Inside a mopping robot, this tank holds at least 70 ml of usable water, which a dock fills and a pump draws off; 50,000 a year. With x to the right and y forward of the robot's centre and z above the ground, it stands on the chassis floor at z 29, left of x -100 except where it meets hoses and cables, between a wheel housing at y -38 and the round rear wall of 161.9 mm inside radius, and under a deck at z 78. Hoses of 2 mm bore come to it at x -95, z 33.5, y -69 and -107; a 9 mm hole in the floor at (-112, -85) may take any overflow, fixing points are at (-120, -42.5) and (-147, -42.5), and a stack of four cables to be held runs along x -99, z 69 to 76. Its level is sensed through the front wall, and electronics stand nearby.

The space is a corner with a round back, so the tank follows it: flat in front and on the right, with a 161 mm radius behind, and 46.5 mm high. With walls that taper from 2.5 mm at the floor to 1.6 mm at the rim, it holds 83 ml. It is moulded in ABS, open at the top, and a lid is welded on.

**Overfilling** is the danger beside electronics. A standpipe with a 4 mm bore rises to z 73.5, 2 mm under the rim, and leads down through the chassis hole. It lets air in and out, and any excess runs out under the robot.

**Hoses** push on to two barbed spigots, 2.9 mm across the barb for the 2 mm bore. They sit low: the outlet's bore starts 2 mm above the inner floor, so only about 4 ml stays behind and 79 ml is usable.

The plain front wall is thin enough for a capacitive sensor. Two ears fix the tank in front, and two hooks on its right side keep the cables stacked against it.

The part in build123d (millimetres):

```python
"""Water tank. It holds 83 ml up to the standpipe's rim."""

import math
from build123d import *

DRAFT = 0.6
THIN = 2.0  # the tank's floor, and about the mean of its tapering walls
CLEAR_D = 3.3
ADD = Mode.ADD
CUT = Mode.SUBTRACT
FLOOR_Z, FLOOR_TOP = 26, 29  # the chassis floor
DECK_Z = 78
TANK_X, TANK_Y, TANK_R, TANK_TOP = -101, -47, 161, 75.5
OVERFLOW = (-112, -85)
OVERFLOW_BORE = 4
OVERFLOW_TOP = 73.5
SPIGOT_X, SPIGOT_Y, SPIGOT_Z = -95.5, (-69, -107), 33.5  # the tank's outlet and inlet
SPIGOT_D = 2.5
BARB_D = 2.9
SPIGOT_BORE = 1
STACK_X = 99
TANK_HOOKS = (-63, -97)
HOOK_SHELF = 66


def at(angle, r):
    """The point at that angle from the rear, toward the right side."""
    return r * math.sin(math.radians(angle)), -r * math.cos(math.radians(angle))


TANK_SCREWS = [(-120, -42.5), (-147, -42.5)]
LEAN = math.tan(math.radians(DRAFT))


def rect(x0, x1, y0, y1, r=0):
    with BuildSketch() as s:
        with Locations(((x0 + x1) / 2, (y0 + y1) / 2)):
            RectangleRounded(abs(x1 - x0), abs(y1 - y0), r) if r else Rectangle(abs(x1 - x0), abs(y1 - y0))
    return s.sketch


def discs(places, d):
    with BuildSketch() as s:
        with Locations(*places):
            Circle(d / 2)
    return s.sketch


def disc(d, x=0, y=0):
    return discs([(x, y)], d)


def slot(a, b, w):
    with BuildSketch() as s:
        with Locations(Location(((a[0] + b[0]) / 2, (a[1] + b[1]) / 2), math.degrees(math.atan2(b[1] - a[1], b[0] - a[0])))):
            SlotCenterToCenter(math.dist(a, b), w)
    return s.sketch


def outline(points, r=0):
    """A polygon, its corners rounded to r."""
    area = sum(a[0] * b[1] - a[1] * b[0] for a, b in zip(points, [*points[1:], points[0]]))
    with BuildSketch() as s:
        Polygon(*(points if area > 0 else points[::-1]), align=None)
        if r:
            fillet(s.vertices(), r)
    return s.sketch


def prisms(sketch, z0, z1, draft=0, on=Plane.XY):
    """The sketch's faces drawn from z0 to z1 of a plane; with draft they narrow toward z1."""
    way, solids = (1 if z1 > z0 else -1), []
    for face in sketch.faces():
        solid = Solid.extrude(face.moved(Location((0, 0, z0))), (0, 0, z1 - z0))
        if draft:
            walls = [f for f in solid.faces() if abs(f.normal_at().Z) < 0.5]
            solid = solid.draft(walls, Plane((0, 0, z0), z_dir=(0, 0, way)), draft)
        solids.append(solid.moved(on.location))
    return solids


def drafted(sketch, z0, z1, mode=ADD, on=Plane.XY, draft=DRAFT):
    add(prisms(sketch, z0, z1, draft, on), mode=mode)


def straight(sketch, z0, z1, mode=ADD, on=Plane.XY):
    add(prisms(sketch, z0, z1, 0, on), mode=mode)


def holes(places, d, z0, z1, on=Plane.XY):
    straight(discs(places, d), z0, z1, CUT, on)


def revolved(profile, x=0, y=0):
    """A solid of revolution about z from (r, z) points; a point (r, z, radius) is rounded."""
    with BuildPart() as p:
        with BuildSketch(Plane.XZ) as s:
            add(outline([point[:2] for point in profile]))
            for r, z, *radius in profile:
                if radius:
                    fillet(s.vertices().sort_by_distance((r, z, 0))[0], radius[0])
        revolve(axis=Axis.Z)
    return p.part.moved(Location((x, y, 0)))


def barb(root, way, length):
    """A barbed spigot for the hose."""
    profile = [(0, 0), (SPIGOT_D / 2, 0), (SPIGOT_D / 2, length - 2.7), (BARB_D / 2, length - 2.4), (SPIGOT_D / 2 - 0.1, length), (0, length)]
    add(revolved(profile).moved(Plane(origin=root, z_dir=way).location))


def facing(angle):
    """The plane through the body's axis whose z points out at that angle from the rear; its y is up."""
    return Plane(origin=(0, 0, 0), x_dir=(*at(angle + 90, 1), 0), z_dir=(*at(angle, 1), 0))


ACROSS = facing(90)


def ear(place, toward, w):
    return slot(place, toward, w)


def tank_plan(inside):
    return rect(-170, TANK_X - inside, -114 + inside, TANK_Y - inside) & disc(2 * (TANK_R - inside))


floor, middle = FLOOR_TOP + THIN, (FLOOR_TOP + OVERFLOW_TOP) / 2
with BuildPart() as tank:
    drafted(tank_plan(0), FLOOR_TOP, TANK_TOP)
    for x, y in TANK_SCREWS:
        straight(ear((x, y), (x, y - 4), 7), FLOOR_TOP, floor)
    for y in SPIGOT_Y:
        barb((TANK_X - 1, y, SPIGOT_Z), (1, 0, 0), SPIGOT_X - TANK_X + 1)
    for y in TANK_HOOKS:  # the harness lies in these
        straight(rect(TANK_X - 1, 3.7 - STACK_X, y - 2.5, y + 2.5), HOOK_SHELF, HOOK_SHELF + 1.6)
        drafted(rect(2 - STACK_X, 3.7 - STACK_X, y - 2.5, y + 2.5), HOOK_SHELF + 1.6, DECK_Z - 0.4)
    drafted(tank_plan(THIN + 0.1), TANK_TOP, floor, CUT)
    drafted(disc(OVERFLOW_BORE + 3.8, *OVERFLOW), floor, OVERFLOW_TOP)
    drafted(disc(OVERFLOW_BORE + 3.4, *OVERFLOW), FLOOR_TOP, FLOOR_Z - 1)
    drafted(disc(OVERFLOW_BORE + 2 * (middle - FLOOR_Z + 1) * LEAN, *OVERFLOW), FLOOR_Z - 1, middle, CUT)
    drafted(disc(OVERFLOW_BORE + 2 * (OVERFLOW_TOP - middle) * LEAN, *OVERFLOW), OVERFLOW_TOP, middle, CUT)
    holes([(y, SPIGOT_Z) for y in SPIGOT_Y], SPIGOT_BORE, TANK_X - 4, SPIGOT_X, ACROSS)
    holes(TANK_SCREWS, CLEAR_D, FLOOR_TOP, floor)

result = tank.part
```
